The barrel of a fanless servo motor holds the stator, joins two end shields and sheds about 200 W. Its front joint face is the datum.

- Stator: 104.2 ±0.05 mm across, 110 long, front end at 22. It must not slip at 30 N m with the barrel at 130 °C and the stator at 140 °C.
- Shields: joint faces at 0 and 168, each 115 mm square. Their spigots are 104.97 js7 and 6 long, with O-rings about 106 mm across before they enter.
- Four M5 tie screws run the full length at ±45, ±45.
- A 3 x 10 mm dowel, half its length in this part, stands at 20, -54 in each face.
- Room: 130 mm square.
- Coolant and oil outside.
- Yearly need: 2,000.

Every length of this barrel can share one section, so an extrusion in 6063-T6 suits it. It needs no draft, and the hollow corners for the tie screws come free. Four grooves a side, 5 wide and 3 deep, add about a fifth to the outside surface.

The stator seat is bored to 104 JS7, for 0.20 mm of interference. Heat takes 0.118 of it and tolerances up to 0.068, so about 0.014 mm remains. With 3.9 mm of wall inside the corner channels, that still holds about 190 N m. Heating the barrel to 170 °C opens the seat enough to drop the stator in.

The bore ahead is 102 mm, which leaves a shoulder for the stator to land on. Behind, it stays at 105 and guides the stator in. Both spigot seats flare to 106.4 mm, wider than the O-rings, so these enter without being cut. The dowel holes are 2.98 mm, a press fit.

The part in build123d (millimetres):

```python
"""Housing."""

from build123d import *

FRAME, CORNER_R = 115, 14
HALF = FRAME / 2
FRONT_L = 54
HOUSING_L = 168
GROOVES, GROOVE_W, GROOVE_DEPTH = (28.5, 39.5), 5, 3
PROFILE_BORE, CHANNEL = 102, (28, 51)
SEAT_D = 105
SEAT_L = 7
RING_LEAD_IN, RING_LEAD_IN_L = 0.7, 1.3  # the seat's mouth is wider than the ring
DOWEL = (20, -54)
DOWEL_HOLE_L = 5.5
DOWEL_PRESS_D = 2.98
STACK_AT = 76
STACK_L = 110
STACK_SEAT_D = 104


def outline(points, plane=Plane.XZ):
    """A polygon, by default of (radius, z); a third number rounds that corner."""
    with BuildSketch(plane) as sketch:
        Polygon(*[p[:2] for p in points], align=None)
        for radius in sorted({p[2] for p in points if len(p) == 3}):
            rounded = [Vector(p[:2]) for p in points if p[2:] == (radius,)]
            fillet([v for v in sketch.vertices() if any((Vector(v) - p).length < 0.001 for p in rounded)], radius)
    return sketch.sketch


def housing_outline():
    """The extruded profile's outside, as (x, y, corner radius)."""
    side = [(HALF, -HALF, CORNER_R)]
    for middle in sorted(way * g for g in GROOVES for way in (-1, 1)):
        low, high = middle - GROOVE_W / 2, middle + GROOVE_W / 2
        side += [(HALF, low, 0.4), (HALF - GROOVE_DEPTH, low, 0.8), (HALF - GROOVE_DEPTH, high, 0.8), (HALF, high, 0.4)]
    return [p for quarter in four_times(side) for p in quarter]


def housing_channels():
    """The hollow corners that the tie screws pass through."""
    near, far = CHANNEL
    return four_times([(far, near, 2), (far, far, 8), (near, far, 2)])


def four_times(points):
    return [points := [(-y, x, r) for x, y, r in points] for _ in range(4)]


def seat_profile(face, way):
    """The seat of a spigot, with a lead-in for its O-ring."""
    return [(SEAT_D / 2 + RING_LEAD_IN, face), (SEAT_D / 2, face + way * RING_LEAD_IN_L), (SEAT_D / 2, face + way * SEAT_L)]


def stack_seat_profile():
    """From the rear face to the stack's shoulder. The spigot's seat runs on as far as the stack, and guides it into its own."""
    shoulder = STACK_AT - FRONT_L
    return [*seat_profile(HOUSING_L, -1)[:2], (SEAT_D / 2, shoulder + STACK_L + 1.5), (STACK_SEAT_D / 2, shoulder + STACK_L), (STACK_SEAT_D / 2, shoulder), (PROFILE_BORE / 2, shoulder)]


with BuildPart() as housing:
    with BuildSketch():
        add(outline(housing_outline(), Plane.XY))
        for channel in housing_channels():
            add(outline(channel, Plane.XY), mode=Mode.SUBTRACT)
    extrude(amount=HOUSING_L)
    revolve(outline([(0, 0), *seat_profile(0, 1), (PROFILE_BORE / 2, SEAT_L), *stack_seat_profile()[::-1], (0, HOUSING_L)]), Axis.Z, mode=Mode.SUBTRACT)
    with Locations((*DOWEL, 0), (*DOWEL, HOUSING_L)):
        Cylinder(DOWEL_PRESS_D / 2, 2 * DOWEL_HOLE_L, mode=Mode.SUBTRACT)

result = housing.part
```
